- The hand lever of a 3.2 t chain hoist: it passes the user's pull to a pawl in its head.
- Datum: pivot axis, arm along -y; heights are from the head's outer face, positive away from the body.
- At (0, 0) it turns on a 59.6 mm boss. At (0, -50) it carries a 9.8 mm selector shaft.
- An inner shell closes the head from the body side; its edge lies 12.2 mm below the outer face. M6 fixings at (±21, 39.5), screwed in from outside, and at (±17, -108), with nuts on the body side.
- Nameplate on four 3 mm rivets at (±21.5, -69.5) and (±17.8, -141).
- A rubber grip with a 36 × 22 mm socket covers the end; an 8 mm cross dowel holds it 307 mm from the axis.
- Hand force 410 N at 308 mm, in any direction.
- At most 400 mm from axis to end.
- 6,000 a year, outdoors.

Head and arm are one pressing in 2.5 mm S355: a channel, open toward the body, which houses the pawl at one end and fills the grip at the other.

The inner shell reaches to y = -164, but nothing ties it to the lever beyond the studs, so the section to check is at the studs, at y = -108. There the lever is 68 mm wide and 16 mm deep. The working stroke bends it edgewise and hardly loads it. A user who leans across it with 410 N puts 82 N m on a section modulus of about 300 mm³, or 275 MPa, against a yield of 355 MPa. At the head's depth of 13 mm it would be about 200 mm³ and 410 MPa, 55 MPa over the yield, and the lever could take a permanent bend at the studs.

So the edge of its side walls starts to slope toward the body at y = -60. From the studs the lever's moment falls toward the bolts, to 55 N m at y = -60, where 13 mm is enough.

The inner shell's designer is asked to let its edge follow, in a straight line from 12.2 mm below the outer face at y = -60 to 18.3 mm at y = -164. Left at 12.2 mm, it would foul the lever's side walls by 2.6 mm at the studs.

Edge beads 1.1 mm high frame a sunk panel, which shields the nameplate. From y = -147 the arm leans outward by 5°. It tapers to 36 × 22 mm for the grip and ends at y = -354.

A 60 mm hole runs on the boss, and 6.6 mm holes take the bolts at the top. At (±17, -108) studs are welded inside, so the panel stays smooth. The dowel hole is drilled straight across after drawing.

The model, in CadQuery:

```python
"""Lever. The head's outer face, from which the brief counts heights, is at z = 80 here."""

from math import cos, radians, sin, tan
import cadquery as cq

CHANGE_BOSS = 60
LEVER_T, LEVER_Z, LEVER_EDGE, BEAD, LEVER_END = 2.5, 80, 4.5, 1.2, -354
KNEE, LEAN, ARM_DEPTH, SEAM_Z = -147, 5, 22, 68
LEVER_HEAD = [(0, 56, 100), (36, 51, 15), (46, -6, 70), (35.5, -38, 40)]
LEVER_ARM = [(34, -115, 200), (27, -175, 200), (18, -264, 100)]
SHELL_END = -164
LEVER_BOLTS = [(-21, 39.5), (21, 39.5)]
SELECTOR_Y = -50
SELECTOR_D = 10
NAME_RIVETS = [(-21.5, -69.5), (21.5, -69.5), (-17.8, -141), (17.8, -141)]
GRIP_Y = -256
GRIP_SCREW = 51
DOWEL_D = 8


def mirrored(half):
    """Corners of the right half, followed by those of the left."""
    return half + [(-x, *rest) for x, *rest in half[::-1] if x]


def outline(corners):
    """A face from corners (x, y) or (x, y, radius)."""
    face = cq.Sketch().polygon([c[:2] for c in corners + corners[:1]])
    for x, y, r in (c for c in corners if len(c) == 3):
        face = face.vertices(cq.selectors.NearestToPointSelector((x, y, 0))).fillet(r).reset()
    return face


def arm_z(y):
    """Height of the lever's edge beads."""
    return LEVER_Z + BEAD + max(KNEE - y, 0) * tan(radians(LEAN))


def half_width(y):
    sides = LEVER_HEAD[-1:] + LEVER_ARM
    return next((a[0] + (b[0] - a[0]) * (y - a[1]) / (b[1] - a[1]) for a, b in zip(sides, sides[1:]) if y >= b[1]), sides[-1][0])


def across(corners):
    """A side view (y, z), drawn right across the lever."""
    return cq.Workplane("YZ").placeSketch(outline(corners)).extrude(70, both=True)


# Edge of the side walls: it slopes from y = -60, to make the lever 16 mm deep at the studs
SEAM = [(70, SEAM_Z), (-60, SEAM_Z), (SHELL_END - 8, arm_z(SHELL_END - 8) - ARM_DEPTH), (LEVER_END, arm_z(LEVER_END) - ARM_DEPTH)]
GRIP_HOLE = (
    GRIP_Y - GRIP_SCREW * cos(radians(LEAN)),
    arm_z(GRIP_Y) - ARM_DEPTH / 2 + GRIP_SCREW * sin(radians(LEAN)),
)


def lever_form(skin):
    """All that lies under the lever's outer face (skin 0) or its inner face (skin LEVER_T)."""
    end = LEVER_END - 20
    plan = outline(mirrored(LEVER_HEAD + LEVER_ARM + [(LEVER_ARM[-1][0], end, 10)]))
    profile = cq.Workplane("XY").add(plan.wires().val()).toPending()
    if skin:
        profile = profile.offset2D(-skin)
    form = profile.extrude(120)
    top = [(70, LEVER_Z), (-27, LEVER_Z, 40), (-41, LEVER_Z + BEAD, 40), (KNEE, LEVER_Z + BEAD, 40), (end - 5, arm_z(end - 5)), (end - 5, 130), (70, 130)]
    form = form.cut(across([(y, z - skin, *r) for y, z, *r in top]))
    form = form.edges("not (|Z or |X or <Z)").fillet(LEVER_EDGE - skin)
    sections = []
    for y in (-20, LEVER_ARM[0][1], KNEE, LEVER_ARM[1][1], LEVER_ARM[2][1], end - 5):  # the sunk panel between the beads
        half, z = half_width(y) - 7.6 + skin / 4, arm_z(y) - BEAD + 0.1 - skin
        corners = [(half, y, z), (half + 3, y, z + 1.8), (-half - 3, y, z + 1.8), (-half, y, z)]
        sections.append(cq.Wire.makePolygon([cq.Vector(*c) for c in corners], close=True))
    panel = cq.Solid.makeLoft(sections, ruled=True)
    return form.cut(cq.Workplane(obj=panel))


lever = (
    lever_form(0)
    .cut(lever_form(LEVER_T))
    .intersect(across(SEAM + [(LEVER_END, 130), (70, 130)]))
    .cut(cq.Workplane("YZ").center(*GRIP_HOLE).circle(DOWEL_D / 2 + 0.1).extrude(70, both=True))
)

lever_holes = (
    cq.Workplane("XY")
    .circle(CHANGE_BOSS / 2)
    .moveTo(0, SELECTOR_Y).circle(SELECTOR_D / 2)
    .pushPoints(LEVER_BOLTS).circle(6.6 / 2)
    .pushPoints(NAME_RIVETS).circle(3.1 / 2)
    .extrude(130)
)

result = lever.cut(lever_holes)
```
